- Closes the underside of a transceiver cage and locks the module by the post beneath it.
- x runs forward from the cage's rear, y from its centre plane, z up from the plate's top face. Mouth at x = 48.8.
- Side walls: y = 7.0 to 7.25 each side, lower edges at z = 0. Notches 3.9 wide, 0.7 high, at x = 22.2, 32.2 (-y) and 27.2, 37.2 (+y), each with a 1.3 mm foot hanging in its middle. Above each, a catch 1.8 wide stands out 0.39 at its top, z = 3.5.
- Solder tails hang from the walls at x = 17.2, 27.2, 37.2 (-y) and 22.2, 32.2 (+y), from shoulders 2.0 wide that start at z = 0. Lugs under the walls must clear them.
- Flanges outward of y = ±3.05 start at x = 45.3. Ledges at x = 42.4 to 44.85, folded in once the plate has snapped on, support the front corners at z = -0.25.
- Post: 2.65 wide, 2.6 long and narrowing rearward in plan, 0.65 high, ramped at its rear, flat front face at x = 46.3 with the module home. Module rides 0 to 0.4 high.
- Hold the post against 90 N forward; press with 1.5 to 7 N; holding feature 5.10 wide at most.
- Connector needs x below 13 open.
- 1,000,000 yearly.

The plate needs a flat floor, four snaps and a latch that springs back after every module. Extra-hard 301 strip, 0.25 mm thick, does all three in one stamping.

The latch is a 5 mm tongue rooted at x = 39.7. It rises 1 mm, and its lip turns down to meet the post's ramp. The hole's front edge at x = 46.45 leaves 0.15 mm for the post to drop in. Beside the hole 1.37 mm of width remains, so 90 N gives 263 MPa. The floor's front edge stops 0.05 mm short of the flanges and passes the pull to them.

Each tab has two 0.85 mm legs that straddle the foot, and a window for the catch. Spring steel needs a 1.0 mm bend here, so the legs first dip 0.25 mm; otherwise the bend would stand up in the chamber. The tips flare to ride over the catches. Lugs under the walls set the height. The latch force depends on how the floor bends, and must be tested.

The part in CadQuery (millimetres):

```python
"""Bottom plate."""

import cadquery as cq
from math import cos, radians, sin, tan

NEAR, FAR = SIDES = (-1, 1)
T = 0.25  # strip of shell and bottom plate
BEND_R, HARD_R, GRAIN_R = 0.3, 4 * T, 6 * T  # inside radii: nickel silver, and spring steel across and along its grain
EASE = 0.15
LENGTH = 48.8
WIDTH = 14
HEIGHT = 8.95
WALL = WIDTH / 2 + T
ROOF_FLAT = WIDTH / 2 - BEND_R
REAR_ROW = T / 2
TAIL_PITCH = 10
TAILS = {side: [REAR_ROW + first + TAIL_PITCH * i for i in range(4)] for side, first in ((NEAR, 7.1), (FAR, 2.1))}
PIN_TIP = -1.6
PLAY = 0.05
FLANGE_X, FLANGE_Y = 45.3, 3.05
LEDGE_X = 42.4
FLOOR_Y, FLOOR_R, FLOOR_END = WIDTH / 2 - PLAY, 0.25, FLANGE_X - PLAY
FLOOR_REAR = [(18.3, -FLOOR_Y, 0), (18.3, -2.2, EASE), (17.8, -2.2, EASE), (17.8, 5.1, EASE), (14.9, 5.1, EASE), (14.9, FLOOR_Y, 0)]
LUG_W, LUG_OFFSET, LUG_Y = 1.4, 3, WALL + 0.15
END_LUGS = {NEAR: (39.8, 2.8), FAR: (19.6, 2.6)}  # middle and width
SPUR_W = 0.7  # a spur under each wall butts on the ledge
WINDOW_W, WINDOW_Y, WINDOW_R = 3.2, 3.9, 0.5
PAD_AT, PAD_L, PAD_W, PAD_H = (35.6, 1.4), 2.6, 2.1, 0.1
TABS = {side: TAILS[-side][2:] for side in SIDES}
TAB_W, TAB_TOP, TAB_R, TAB_LEAN = 3.8, 4.8, 0.5, 2  # each leans in until it presses on the wall
TAB_STRAIGHT, TAB_FLARE = 3.25, [(-25, HARD_R), 0.26]  # its tip flares, to ride over foot and catch
EYE_W, EYE_BOTTOM, EYE_TOP = 2, 1.75, 3.6
LEG_W, LEG_TOP, LEG_GAP_Y = 0.85, 0.9, 6.33
DIP_Y, DIP_DEPTH, DIP_ANGLE, DIP_RELIEF_Y = 4.95, T, 21, 4.75
LATCH_W = 5
LATCH_ROOT, LATCH_SLOT_W, LATCH_SLOT_R = 39.7, 1.2, 0.55  # a longer tongue between slots with wide ends, so that the stock strip springs back
LATCH_RISE = 9
LATCH = [0.6, (LATCH_RISE, GRAIN_R), 6.25, (-62, GRAIN_R), 0.9]  # it rises 1 into the chamber, and its lip ends 0.4 below the floor
LATCH_EDGE, HOLE_W, HOLE_L, HOLE_R = LENGTH - 2.35, 4.3, 4, 0.5  # the hole's width and length are those of its sharp triangle
LATCH_HOLE = [(LATCH_EDGE, -HOLE_W / 2, HOLE_R), (LATCH_EDGE, HOLE_W / 2, HOLE_R), (LATCH_EDGE - HOLE_L, 0, HOLE_R)]


def outline(plane, corners):
    """Draws the closed line through corners, each rounded to its radius."""
    line = plane
    for before, (u, v, r), after in zip(corners[-1:] + corners[:-1], corners, corners[1:] + corners[:1]):
        at = cq.Vector(u, v)
        back, on = ((cq.Vector(*c[:2]) - at).normalized() for c in (before, after))
        half = back.getAngle(on) / 2
        start, end = (at + way * (r / tan(half)) for way in (back, on))
        line = plane.moveTo(start.x, start.y) if line is plane else line.lineTo(start.x, start.y)
        if r:
            middle = at + (back + on).normalized() * (r / sin(half) - r)
            line = line.threePointArc((middle.x, middle.y), (end.x, end.y))
    return line.close()


def path(start, heading, steps):
    """The middle line of a bent strip that leaves start toward heading: x, y and heading at its start, and halfway and at the end of each step."""
    x, y = start
    a = radians(heading)
    stations = [(x, y, a)]
    for step in steps:
        if isinstance(step, tuple):
            turn = radians(step[0]) / 2
            chord = 2 * (step[1] + T / 2) * sin(abs(turn) / 2)
        else:
            turn, chord = 0, step / 2
        for _ in range(2):
            x += chord * cos(a + turn / 2)
            y += chord * sin(a + turn / 2)
            a += turn
            stations.append((x, y, a))
    return stations


def section(plane, start, heading, steps):
    """Draws the section of a bent strip."""
    stations = path(start, heading, steps)
    lower, upper = [[(x - way * T / 2 * sin(a), y + way * T / 2 * cos(a)) for x, y, a in stations] for way in SIDES]
    strip = plane.moveTo(*upper[0])
    for points, run in ((lower, steps), (upper[::-1], steps[::-1])):
        strip = strip.lineTo(*points[0])
        for step, middle, end in zip(run, points[1::2], points[2::2]):
            strip = strip.threePointArc(middle, end) if isinstance(step, tuple) else strip.lineTo(*end)
    return strip.close()


def joggle(angle, r, step):
    """Two opposite bends that step the strip aside, to the left if angle is positive."""
    a = radians(abs(angle))
    return [(angle, r), (step - (2 * r + T) * (1 - cos(a))) / sin(a), (-angle, r)]


def notch(u, width, edge, end, r=EASE):
    """Corners of a notch or lug that runs from edge to end."""
    return [(u - width / 2, edge, 0), (u - width / 2, end, r), (u + width / 2, end, r), (u + width / 2, edge, 0)]


def mirrored(corners):
    """The same corners on the other side of v = 0, in the opposite order."""
    return [(u, -v, r) for u, v, r in corners[::-1]]


def floor_edge(side):
    """One long edge of the floor, in x and the distance from the middle."""
    x, width = END_LUGS[side]
    runs = [notch(x, width, FLOOR_Y, LUG_Y)] + [notch(x, WINDOW_W, FLOOR_Y, WINDOW_Y, WINDOW_R) for x in TAILS[side][2:]]
    for x in TABS[side]:
        lugs, relief = notch(x, 2 * LUG_OFFSET + LUG_W, FLOOR_Y, LUG_Y), notch(x, 2 * LUG_OFFSET - LUG_W, LUG_Y, DIP_RELIEF_Y)
        runs.append(lugs[:2] + relief[:2] + notch(x, TAB_W, DIP_RELIEF_Y, DIP_Y, 0) + relief[2:] + lugs[2:])
    return sum(sorted(runs), [])


def floor_front():
    """Half of the floor's front edge in x and y, from the spur through the slot to the latch."""
    butt = LEDGE_X - PLAY
    return [*notch(butt - SPUR_W / 2, SPUR_W, FLOOR_Y, WALL)[:3], (butt, ROOF_FLAT, 0), (FLOOR_END, ROOF_FLAT, EASE), (FLOOR_END, FLANGE_Y, FLOOR_R),
            (LATCH_ROOT, LATCH_W / 2 + LATCH_SLOT_W, LATCH_SLOT_R), (LATCH_ROOT, LATCH_W / 2, LATCH_SLOT_R), (LATCH_ROOT + LATCH[0], LATCH_W / 2, 0)]


DIP = joggle(-DIP_ANGLE, HARD_R, DIP_DEPTH)
UPRIGHT = [(90 + TAB_LEAN, HARD_R), TAB_STRAIGHT]
TAB = [*DIP, WALL + T / 2 - path((DIP_Y, 0), 0, DIP + UPRIGHT)[-1][0], *UPRIGHT, *TAB_FLARE]


def eye(x):
    return [(u, z, EASE) for u, z, _ in notch(x, EYE_W, EYE_BOTTOM, EYE_TOP)]


# Floor with its lugs, windows and pad
near, far = (floor_edge(side) + floor_front() for side in SIDES)
plate = outline(cq.Workplane("XY", origin=(0, 0, -T)), FLOOR_REAR + far + mirrored(near)).extrude(T)
pad = (
    cq.Workplane("XY", origin=(*PAD_AT, -T - PAD_H))
    .placeSketch(cq.Sketch().rect(PAD_L, PAD_W).vertices().fillet(EASE))
    .extrude(PAD_H, taper=-45)
)
plate = plate.union(pad).cut(pad.translate((0, 0, T)))

# Latch with its guide lip and its hole
latch = section(cq.Workplane("XZ"), (LATCH_ROOT, -T / 2), 0, LATCH).extrude(LATCH_W / 2, both=True)
latch = latch.cut(outline(cq.Workplane("XY"), LATCH_HOLE).extrude(HEIGHT, both=True))
plate = plate.union(latch)

# Snap tabs: their section, trimmed to two legs and an eye
for side in SIDES:
    for x in TABS[side]:
        across = cq.Workplane(cq.Plane((x, 0, 0), (0, side, 0), (side, 0, 0)))
        tab = section(across, (DIP_Y, -T / 2), 0, TAB).extrude(TAB_W / 2, both=True)
        face = outline(cq.Workplane("XZ"), notch(x, TAB_W, PIN_TIP, TAB_TOP, TAB_R))
        tab = tab.intersect(outline(face, eye(x)).extrude(WIDTH, both=True))
        gap = cq.Workplane("XY", origin=(x, side * (LEG_GAP_Y + 1), LEG_TOP - 1)).box(TAB_W - 2 * LEG_W, 2, 2)
        plate = plate.union(tab.cut(gap))

result = plate
```
